This removable panel closes the inside of an oven door, holds its outer window and carries two lamps; sizes run from the door's centre and the skin's rear face. It is screwed to flanges 25 mm deep, 340 to 381 mm above and below centre, between box sections at ±325 mm, and presses on a 16 mm wide tape, 7 mm deep, round the edge of a 600 × 610 mm pane, while two yokes of 60 × 16 mm slide through it 328 mm above and below centre. The lamps, 305 × 14 × 7 mm, stand upright out of sight beside the skin's 540 mm square window, with screws at heights of 120 and −150 mm and wires entering at −270 mm; a hot pane's carriers move behind the panel, down to 32 mm deep when parallel to it, and 300 panels are needed a year.

One sheet can do all three jobs if its window isn't simply cut away. I fold four flaps out of the opening towards the skin. They reach 20 mm forward, and their edges press on the tape along all four sides, so the pane needs no frame of its own. The panel's face lies 26.5 mm from the skin, which leaves 6.5 mm for the 7 mm that the 5 mm pane and the 1 mm tape on each of its faces take up. The 0.5 mm between them is taken up as the panel's screws press the flaps onto the tape. Flaps of 19.5 mm would only touch it, and a fold a few tenths short would leave a gap.

The flaps stand 580 mm apart across and 592 mm in height. That puts their edges on the tape, and sets the side flaps 20 mm outside the skin's window, where the 7 mm lamps are hidden. In the flat blank all four share the window's corners, so the upper and lower flaps stop 20 mm short at each end.

Each side flap has two 2.3 mm pilots for its lamp and an 8 mm hole for the wires. The yokes' openings leave 1 mm all round. Twenty 4.5 mm holes take 3.5 mm screws with room for the scatter of a welded door.

Steel DC01, 1.52 mm thick, is laser-cut, folded and powder-coated. At 300 a year this needs no press tool.

CAD program (build123d, mm):

```python
"""Door liner. Its face toward the oven is z = 0, 26.5 mm behind the skin's rear face; z points to the skin, and y up. Four reveals are folded out of its window and hold the outer pane.

DOOR_FRONT and the names ending in _Y are places counted from the cabinet's front, negative toward the user.
"""

from build123d import *

T = 1.52  # thickness of the sheet
RELIEF = 0.5  # of a flange's end from the next bend
LINER_HOLE = 4.5
PILOT = {2.9: 2.3, 3.5: 2.8, 4.2: 3.3}  # holes that tapping screws cut their thread in
DOOR_GROMMET = (8, 5.5)
HALF_H = 381
DOOR_FRONT = -75
LINER_Y = -47
SKIN_Y = DOOR_FRONT + T
STILE_X = 325
REVEAL_X, REVEAL_Z = 290, 296
OUTER_PANE_T = 5
TAPE_T = 1
TAPE_PRESS = 0.5  # the reveals are longer by this, so that the liner's screws press them onto the tape
REVEAL_Y = SKIN_Y + OUTER_PANE_T + 2 * TAPE_T
LINER_SCREWS = [(sx * x, sz * z) for sz in (1, -1) for sx in (-1, 1) for x, z in ((57, 366), (171, 366), (285, 366), (299, 366), (312, 348))]
PANE_H = 626
PAD_T = 1.5
CARRIER_Z = PANE_H / 2 + PAD_T + T
TRUNNION_COLLAR = 2
THRUST_WASHER, PANE_WASHERS = (8.1, 14, 1), (2, 1)  # below and above the pane: the fitter adds or leaves out one, until 1 to 2 are free for it to grow
YOKE_W = 60
YOKE_H = 16
YOKE_Z = CARRIER_Z + TRUNNION_COLLAR + PANE_WASHERS[0] * THRUST_WASHER[2] + YOKE_H / 2
LIGHT_Y = -57.5
LIGHT_Z = -15
LIGHT_PITCH = 270
LIGHT_HOLE_Y = LIGHT_Y - 1
LIGHT_HOLE_Z = -270
X, Y, Z = Vector(1, 0, 0), Vector(0, 1, 0), Vector(0, 0, 1)
DOWN = (Align.CENTER, Align.CENTER, Align.MAX)
CUT = Mode.SUBTRACT


def outline(corners, plane=Plane.XY):
    """A sketch through corners (u, v) or (u, v, radius)."""
    with BuildSketch() as shape:
        Polygon(*[c[:2] for c in corners], align=None)
        for u, v, radius in (c for c in corners if len(c) == 3):
            fillet(shape.vertices().sort_by_distance((u, v, 0))[0], radius)
    return plane * shape.sketch


def folded(line, t, plane=Plane.XY, r=None):
    """The section of a folded sheet that lies to the left of line; the inside radius is t unless given."""
    r = r or t
    points = [Vector(*p) for p in line]
    lefts = [Z.cross(b - a).normalized() for a, b in zip(points, points[1:])]
    near, far = [], []
    for p, a, b in zip(points, lefts[:1] + lefts, lefts + lefts[-1:]):
        q, turn = p + (a + b) * (t / (1 + a.dot(b))), a.cross(b).Z
        radii = ((), ()) if abs(turn) < 1e-9 else ((r + t,), (r,)) if turn > 0 else ((r,), (r + t,))
        near.append((p.X, p.Y, *radii[0]))
        far.append((q.X, q.Y, *radii[1]))
    return outline(near + far[::-1], plane)


def drill(places, d, depth=None):
    """Cuts holes along each place's z: through, or down to depth."""
    with Locations(*places):
        Cylinder(d / 2, depth or 200, align=DOWN if depth else Align.CENTER, mode=CUT)


def facing(point, out, across=None):
    """A place at point whose z looks along out."""
    return Plane(point, x_dir=across or (Y if abs(out.X) > 0.9 else X), z_dir=out).location


def pair(pitch, middle=(0, 0)):
    return [(middle[0] + i * pitch / 2, middle[1]) for i in (-1, 1)]


depth, root = LINER_Y - REVEAL_Y + TAPE_PRESS, 2 * T + RELIEF
with BuildPart() as liner:
    with BuildSketch():
        RectangleRounded(2 * STILE_X - 1, 2 * HALF_H - 2, 1)
        RectangleRounded(2 * (REVEAL_X + root), 2 * (REVEAL_Z + root), 2 * T, mode=CUT)
        with Locations((0, YOKE_Z), (0, -YOKE_Z)):
            RectangleRounded(YOKE_W + 2, YOKE_H + 2, 1, mode=CUT)
        with Locations(*LINER_SCREWS):
            Circle(LINER_HOLE / 2, mode=CUT)
    extrude(amount=T)
    upright = extrude(folded([(REVEAL_X, depth), (REVEAL_X, 0), (REVEAL_X + root, 0)], T, Plane.XZ), amount=REVEAL_Z, both=True)
    mirror(upright, about=Plane.YZ)
    level = extrude(folded([(REVEAL_Z, depth), (REVEAL_Z, 0), (REVEAL_Z + root, 0)], T, Plane.YZ), amount=REVEAL_X - depth, both=True)
    mirror(level, about=Plane.XZ)
    for s in (-1, 1):
        drill([facing((s * REVEAL_X, z, LINER_Y - LIGHT_Y), X * -s) for z, _ in pair(LIGHT_PITCH, (LIGHT_Z, 0))], PILOT[2.9], T)
        drill([facing((s * REVEAL_X, LIGHT_HOLE_Z, LINER_Y - LIGHT_HOLE_Y), X * -s)], DOOR_GROMMET[0], T)

result = liner.part
```
